A mobile robot's post has to stand 140 mm above its chassis plate, over a camera and two wheel motors. Measured from the turning axis on the chassis top, the post's 176 mm foot disc takes six M6 screws on a 150 mm circle and 5 mm dowels at (38, 66) and (-38, -66); a cable passes through a 40 mm hole on the axis. The chassis offers M8 threads at x = 0 and ±27, y = ±117. Pivot blocks 20 mm high begin at x = ±44, beyond y = -95, and moving arms run fore and aft at x = ±75. The part also carries an 80 x 56 mm board on each side, centred at x = ±138, and a 132 x 80 mm board upright in front. A hand must reach the camera from behind. Design for 150 N m from the post in any direction; 1,000 a year.

One folded sheet can do all of this but the sideways load: a hat of 4 mm S235, laser-cut and bent, with a flat wing each side for the boards. The legs' inner faces are 176 mm apart, the same as the foot disc, so the post's load passes almost straight into them.

The legs are 140 mm wide, which backs the front board and stays 5 mm inside each moving arm. Below 14 mm they narrow to 80 mm, so that the front foot passes between the pivot blocks. Fore and aft, 150 N m pulls one leg up with 150,000/180 = 833 N, 27 mm from its screws: 833 x 27/(80 x 4²/6) = 105 MPa in the bare foot, under half this steel's yield.

Sideways the bare feet would be too weak. Each leg takes 75 N m and tips on one edge of its foot, so the far screw holds 75,000 x 67/(13² + 40² + 67²) = 803 N, on 26.5 mm of the foot's width: 803 x 27/(26.5 x 4²/6) = 307 MPa, and this steel yields at 235. So a loose bar of S235, 76 x 30 x 8 mm, lies on each foot under its screw heads, from y = ±97 to ±127, and the screws are M8 x 20. The bars are separate pieces, asked of the chassis's designer along with the screws; each has three 9 mm holes over the foot's own. The sheet then bends only 7 mm from the leg's middle, at 80 MPa, and the bar takes 803 x 27/(15.5 x 8²/6) = 131 MPa beside its 9 mm hole.

The rear leg has an 84 x 72 mm opening for the hand. The top has 8.7 mm holes for clinched M6 nuts, because nobody can hold a loose nut under there.

The part in FreeCAD (millimetres):

```python
"""Post support. A tall hat over camera and motors, with a wing for each servo board. Its feet stand on z = 0."""

import math
import FreeCAD as App
import Part
from FreeCAD import Vector

CHASSIS_Z = 16
CHASSIS_T = 10
FLOOR = CHASSIS_Z + CHASSIS_T
FRAME_T = 4  # sheet and inner bend radius of the support
SUPPORT_TOP, SUPPORT_HALF, SUPPORT_FOOT, SUPPORT_WING = 166, 92, 129, (170, 50)
SUPPORT_SCREWS = [(x, s * 117) for s in (-1, 1) for x in (-27, 0, 27)]  # M8 x 20, through a separate bar 76 x 30 x 8 on each foot
HAND_HOLE, HAND_HOLE_Z, CLINCH_HOLE = (84, 72), 106, 8.7  # the hole of a clinch nut M6
WING_BOARD_X = 138
MAIN_BOARD_Z = 110
FOOT_PCD = 150
HARNESS_HOLE = 40
FOOT_DOWELS = [(38, 66), (-38, -66)]
SERVO_BOARD = (80, 56, 72, 48)
MAIN_BOARD = (132, 80, 124, 72)
SIXTHS = range(30, 360, 60)


def polar(radius, degrees):
    return radius * math.cos(math.radians(degrees)), radius * math.sin(math.radians(degrees))


def grid(dx, dy, x=0, y=0):
    return [(x + i * dx / 2, y + j * dy / 2) for i in (-1, 1) for j in (-1, 1)]


def folded(path, t, r, half):
    """Sheet of thickness t along the middle line path (y, z), bent square with inner radius r, reaching half to each side of the YZ plane."""
    axis = Vector(1, 0, 0)
    path = [Vector(-half, y, z) for y, z in path]
    ways = [(q - p).normalize() for p, q in zip(path, path[1:])]
    edges = []
    for side in (-t / 2, t / 2):
        start = path[0] + axis.cross(ways[0]) * side
        for corner, a, b in zip(path[1:], ways, ways[1:]):
            centre = corner + (b - a) * (r + t / 2)
            radius = r + t / 2 - side * axis.dot(a.cross(b))
            bend = centre - b * radius
            middle = centre + (a - b).normalize() * radius
            end = centre + a * radius
            edges.append(Part.LineSegment(start, bend).toShape())
            edges.append(Part.Arc(bend, middle, end).toShape())
            start = end
        edges.append(Part.LineSegment(start, path[-1] + axis.cross(ways[-1]) * side).toShape())
    for end, way in ((path[0], ways[0]), (path[-1], ways[-1])):  # square ends
        across = axis.cross(way) * (t / 2)
        edges.append(Part.LineSegment(end - across, end + across).toShape())
    profile = Part.Face(Part.Wire(Part.sortEdges(edges)[0]))
    return profile.extrude(axis * (2 * half))


FOOT_SCREWS = [polar(FOOT_PCD / 2, a) for a in SIXTHS]
WING_POSTS = [p for s in (1, -1) for p in grid(SERVO_BOARD[3], SERVO_BOARD[2], s * WING_BOARD_X)]
MAIN_POSTS = grid(*MAIN_BOARD[2:], 0, MAIN_BOARD_Z)

t, top, leg = FRAME_T, SUPPORT_TOP - FLOOR - FRAME_T / 2, SUPPORT_HALF - FRAME_T / 2
wing_x, wing_y = SUPPORT_WING
leg_w, foot_w, flat = MAIN_BOARD[0] / 2 + 4, 40, SUPPORT_HALF - 2 * t - 4
hat = folded([(-SUPPORT_FOOT, t / 2), (-leg, t / 2), (-leg, top), (leg, top), (leg, t / 2), (SUPPORT_FOOT, t / 2)], t, t, leg_w)

half = [(foot_w, -1), (foot_w, 14), (leg_w + 1, 38), (leg_w + 1, SUPPORT_TOP)]
outline = half + [(-x, z) for x, z in half[::-1]]
points = [Vector(x, -SUPPORT_FOOT - 1, z) for x, z in outline]
front = Part.Face(Part.makePolygon(points + points[:1]))
hat = hat.common(front.extrude(Vector(0, 2 * (SUPPORT_FOOT + 1), 0)))

quarter = [(wing_x, wing_y), (leg_w + 28, wing_y), (leg_w, flat)]
half = quarter + [(-x, y) for x, y in quarter[::-1]]
outline = half + [(-x, -y) for x, y in half]
points = [Vector(x, y, top - t / 2) for x, y in outline]
wings = Part.Face(Part.makePolygon(points + points[:1])).extrude(Vector(0, 0, t))
corners = [e for e in wings.Edges if abs(e.CenterOfMass.x) > wing_x - 1 and e.BoundBox.ZLength > t / 2]
wings = wings.makeFillet(6, corners)
part = hat.fuse(wings).removeSplitter()

holes = [Part.makeCylinder(HARNESS_HOLE / 2, t, Vector(0, 0, top - t / 2))]
for d, points in ((CLINCH_HOLE, FOOT_SCREWS), (4.2, WING_POSTS), (5, FOOT_DOWELS)):
    holes += [Part.makeCylinder(d / 2, t, Vector(x, y, top - t / 2)) for x, y in points]
holes += [Part.makeCylinder(9 / 2, t, Vector(x, y, 0)) for x, y in SUPPORT_SCREWS]
holes += [Part.makeCylinder(4.2 / 2, t, Vector(x, -SUPPORT_HALF, z - FLOOR), Vector(0, 1, 0)) for x, z in MAIN_POSTS]

# a hand reaches the camera through the rear leg
width, height = HAND_HOLE
hand = Part.makeBox(width, t, height, Vector(-width / 2, SUPPORT_HALF - t, HAND_HOLE_Z - FLOOR - height / 2))
holes.append(hand.makeFillet(16, [e for e in hand.Edges if e.BoundBox.YLength > t / 2]))

result = part.cut(holes).removeSplitter()
Part.show(result)
```
